The front end of a 1 kW servo motor bolts to the customer's machine and carries the output bearing and shaft seal. Take the mounting face as datum, rearward positive. The machine needs a 130 mm square face, a 110 h7 pilot 5 mm high and four 9 mm holes on a 145 mm circle at 45°. Behind, at 14 mm, the housing begins: a 117 mm register, 6.5 mm deep, and four M5 threads on a 136 mm circle at 59.5° and every 90°. A 25 x 52 x 15 mm bearing lies from 6.5 to 21.5 mm, with a 2.5 mm high wave spring ahead of it pushing 147 N; a 25 x 40 x 7 mm seal starts at -4.5 mm. The bearing puts 1,340 N across its seat. Winding ends reach forward to 16 mm, between radii of 38 and 52 mm. Coolant splashes the joint, which takes an O-ring of 1.5 mm cord; 20,000 are needed yearly.

At 20,000 a year a die pays for itself, and the ribs and pockets come free with it, so this is A380, die-cast. Only the fits are turned: pilot, face, spigot, seal seat and bearing bore.

The bearing sits in a 60 mm hub that leaves 4 mm of metal round it and 8 mm to the windings. Between hub and rim the floor is 3.5 mm thick. Eight ribs, 7 mm high, brace the hub against the belt load and end 4.5 mm short of the windings. In front, a recess leaves the pilot as a 4 mm wide rim.

The 116.99 mm spigot has a groove of 114.6 mm diameter, which squeezes the cord by a fifth. The M5 heads sink 5.5 mm into the face, so they stay clear of the machine. Corners are cored 8 mm deep from behind, with 16 mm bosses left round the mounting holes.

The model, in build123d:

```python
"""Front flange."""

from math import copysign, cos, radians, sin, sqrt, tan
from build123d import *

DRAFT, CORE_DRAFT = 1, 2
LEAD_IN, CAST_R = 0.5, 0.8
CLEARANCE = {3: 3.4, 4: 4.5, 5: 5.5}
FRAME, FRAME_CORNER, FLANGE_T = 130, 9, 14
PILOT_D, PILOT_H, PILOT_CHAMFER = 109.98, 5, 0.8
MOUNT_PCD, MOUNT_D = 145, 9
RECESS_D, RECESS_AT, NOSE_D = 102, 1, 62
RIB_W, RIB_H = 3, 2.5
WALL = 3.5
FRONT_HUB_D, FRONT_HUB_AT = 60, 23
INNER_RIBS, INNER_RIB_H = 8, 7
TIE_PCD = 136
TIE_ANGLE = 59.5
TIE_BORE_D, TIE_BORE_H = 10, 5.5
RIM_WALL, CORING_H, CORING_D, MOUNT_BOSS_D, TIE_BOSS_D = 2.5, 8, 118.6, 16, 11
SPIGOT_D, SPIGOT_H, ROOM_D = 116.99, 6, 110
GLAND_D, GLAND_W, GLAND_FROM = 114.6, 2.15, 2
FRONT_BEARING, FRONT_BEARING_AT = (25, 52, 15, 33.6), 6.5  # 6205
FRONT_BORE = FRONT_BEARING[1] + 0.015
SPRING_H = 2.5
SPRING_AT = FRONT_BEARING_AT - SPRING_H
SEAL_D, SEAL_W, SEAL_AT, SEAL_WEB_D = 40, 7, -4.5, 32  # ISO 6194 lip seal 25 x 40 x 7


def polar(r, angle):
    return r * cos(radians(angle)), r * sin(radians(angle))


def lean(height, draft=DRAFT):
    """How far a drafted wall of that height leans."""
    return height * tan(radians(draft))


def corners(across, along=None):
    along = along or across
    return [(across / 2, along / 2), (-across / 2, along / 2), (-across / 2, -along / 2), (across / 2, -along / 2)]


TIE_HOLES = [polar(TIE_PCD / 2, TIE_ANGLE + 90 * k) for k in range(4)]
MOUNT_HOLES = [polar(MOUNT_PCD / 2, 45 + 90 * k) for k in range(4)]


def round_corner(before, corner, after):
    """Start, middle and end of the arc that rounds a corner (u, v, radius); a sharp corner (u, v) is its own start and end."""
    at = Vector(corner[:2])
    if len(corner) == 2:
        return [at]
    back, ahead = (Vector(before[:2]) - at).normalized(), (Vector(after[:2]) - at).normalized()
    half, radius = radians(back.get_angle(ahead) / 2), corner[2]
    return [at + back * (radius / tan(half)), at + (back + ahead).normalized() * (radius / sin(half) - radius), at + ahead * (radius / tan(half))]


def outline(points, plane=Plane.XY):
    """A closed sketch through corners (u, v), or (u, v, radius) where they are rounded."""
    bends = [round_corner(points[k - 1], p, points[(k + 1) % len(points)]) for k, p in enumerate(points)]
    edges = []
    for k, bend in enumerate(bends):
        if (bends[k - 1][-1] - bend[0]).length > 1e-6:
            edges.append(Edge.make_line(bends[k - 1][-1], bend[0]))
        if len(bend) == 3:
            edges.append(Edge.make_three_point_arc(*bend))
    with BuildSketch(plane) as sketch:
        add(Face(Wire(edges)))
    return sketch.sketch


def half_section(points):
    """The sketch of a round feature, through corners (radius, z)."""
    return outline(points, Plane.XZ)


def flank(half_width, floor, top):
    """Corners of one drafted side of a rib or boss, from inside the floor up over the radius at its root."""
    root, way = half_width + lean(abs(top - floor), CORE_DRAFT), copysign(1, top - floor)
    return [(root + 1, floor - way), (root + 1, floor - 0.05 * way), (root, floor - 0.05 * way, CAST_R), (half_width, top)]


def rib(floor, top, angle, start, end):
    """A rib that stands on z = floor and runs along the radius at that angle."""
    *side, tip = flank(RIB_W / 2, floor, top)
    side.append((*tip, CAST_R))
    plane = Plane(origin=polar(start, angle), x_dir=polar(1, angle + 90), z_dir=polar(1, angle))
    with BuildPart() as part:
        extrude(outline(side + [(-p[0], *p[1:]) for p in reversed(side)], plane), end - start, dir=polar(1, angle))
    return part.part


def boss(diameter, floor, top):
    """A round boss that stands on z = floor."""
    side = flank(diameter / 2, floor, top)
    with BuildPart() as part:
        revolve(half_section([(0, side[0][1]), *side, (0, top)]), Axis.Z)
    return part.part


def spigot_section(face, way):
    """The spigot of an end shield, standing on z = face, with its O-ring groove and lead-in."""
    r, gland = SPIGOT_D / 2, GLAND_D / 2
    steps = [(0, 0), (r, 0), (r, GLAND_FROM), (gland, GLAND_FROM), (gland, GLAND_FROM + GLAND_W), (r, GLAND_FROM + GLAND_W),
             (r, SPIGOT_H - LEAD_IN), (r - LEAD_IN, SPIGOT_H), (0, SPIGOT_H)]
    return half_section([(radius, face + way * z) for radius, z in steps])


def coring(rim, top, ring_d, bosses, ribs):
    """The drafted pockets that go down from z = top inside a rim; they leave a ring, bosses (places, diameter) and ribs (angle, end) standing."""
    floor = top - CORING_H
    with BuildPart() as pockets:
        extrude(outline(rim, Plane.XY.offset(top)), -CORING_H, taper=CORE_DRAFT)
        fillet(pockets.faces().sort_by(Axis.Z)[0].edges(), CAST_R)
        for places, diameter in [([(0, 0)], ring_d), *bosses]:
            with Locations(*places):
                add(boss(diameter, floor, top), mode=Mode.SUBTRACT)
        add([rib(floor, top + 1, angle + 90 * k, ring_d / 2 - 1, end) for angle, end in ribs for k in range(4)], mode=Mode.SUBTRACT)
    return pockets.part


def flange_coring():
    rim = [(x, y, FRAME_CORNER - RIM_WALL) for x, y in corners(FRAME - 2 * RIM_WALL - 2 * lean(FLANGE_T))]
    return coring(rim, FLANGE_T, CORING_D, [(MOUNT_HOLES, MOUNT_BOSS_D), (TIE_HOLES, TIE_BOSS_D)], [(45, FRAME / sqrt(2)), (TIE_ANGLE, TIE_PCD / 2)])


floor, rim, bore = RECESS_AT + WALL, FLANGE_T + SPIGOT_H, FRONT_BORE / 2
with BuildPart() as flange:
    with BuildSketch():
        RectangleRounded(FRAME, FRAME, FRAME_CORNER)
    extrude(amount=FLANGE_T, taper=DRAFT)
    add(flange_coring(), mode=Mode.SUBTRACT)
    revolve(half_section([(0, 0), (PILOT_D / 2, 0), (PILOT_D / 2, PILOT_CHAMFER - PILOT_H), (PILOT_D / 2 - PILOT_CHAMFER, -PILOT_H), (0, -PILOT_H)]), Axis.Z)
    revolve(spigot_section(FLANGE_T, 1), Axis.Z)
    # Recess in the pilot, with four ribs on the diagonals
    slope, nose, wall = lean(PILOT_H + RECESS_AT, 5), NOSE_D / 2, RECESS_D / 2
    revolve(half_section([(nose - 1, -PILOT_H - 1), (nose - 1, -PILOT_H), (nose, -PILOT_H, CAST_R), (nose + slope, RECESS_AT, 1.5), (wall - slope, RECESS_AT, 1.5),
                          (wall, -PILOT_H, CAST_R), (wall + 1, -PILOT_H), (wall + 1, -PILOT_H - 1)]), Axis.Z, mode=Mode.SUBTRACT)
    add([rib(RECESS_AT, RECESS_AT - RIB_H, angle, NOSE_D / 2 - 1, RECESS_D / 2 + 1) for angle in range(45, 360, 90)])
    # Room for the end turns, bearing hub and inner ribs
    revolve(half_section([(0, floor), (ROOM_D / 2 - lean(rim - floor, CORE_DRAFT), floor, 1.5), (ROOM_D / 2, rim), (0, rim)]), Axis.Z, mode=Mode.SUBTRACT)
    add(boss(FRONT_HUB_D, floor, FRONT_HUB_AT))
    add([rib(floor, floor + INNER_RIB_H, k * 360 / INNER_RIBS, FRONT_HUB_D / 2 - 1, ROOM_D / 2 + 0.5) for k in range(INNER_RIBS)])
    # Seal seat and bearing seat, 52 H7
    revolve(half_section([(0, -PILOT_H), (SEAL_D / 2 + LEAD_IN, -PILOT_H), (SEAL_D / 2, LEAD_IN - PILOT_H), (SEAL_D / 2, SEAL_AT + SEAL_W),
                          (SEAL_WEB_D / 2, SEAL_AT + SEAL_W), (SEAL_WEB_D / 2, SPRING_AT), (bore, SPRING_AT), (bore, FRONT_HUB_AT - LEAD_IN),
                          (bore + LEAD_IN, FRONT_HUB_AT), (0, FRONT_HUB_AT)]), Axis.Z, mode=Mode.SUBTRACT)
    with BuildSketch():
        with Locations(*MOUNT_HOLES):
            Circle(MOUNT_D / 2)
        with Locations(*TIE_HOLES):
            Circle(CLEARANCE[5] / 2)
    extrude(amount=FLANGE_T, mode=Mode.SUBTRACT)
    with BuildSketch():
        with Locations(*TIE_HOLES):
            Circle(TIE_BORE_D / 2)
    extrude(amount=TIE_BORE_H, mode=Mode.SUBTRACT)

result = flange.part
```
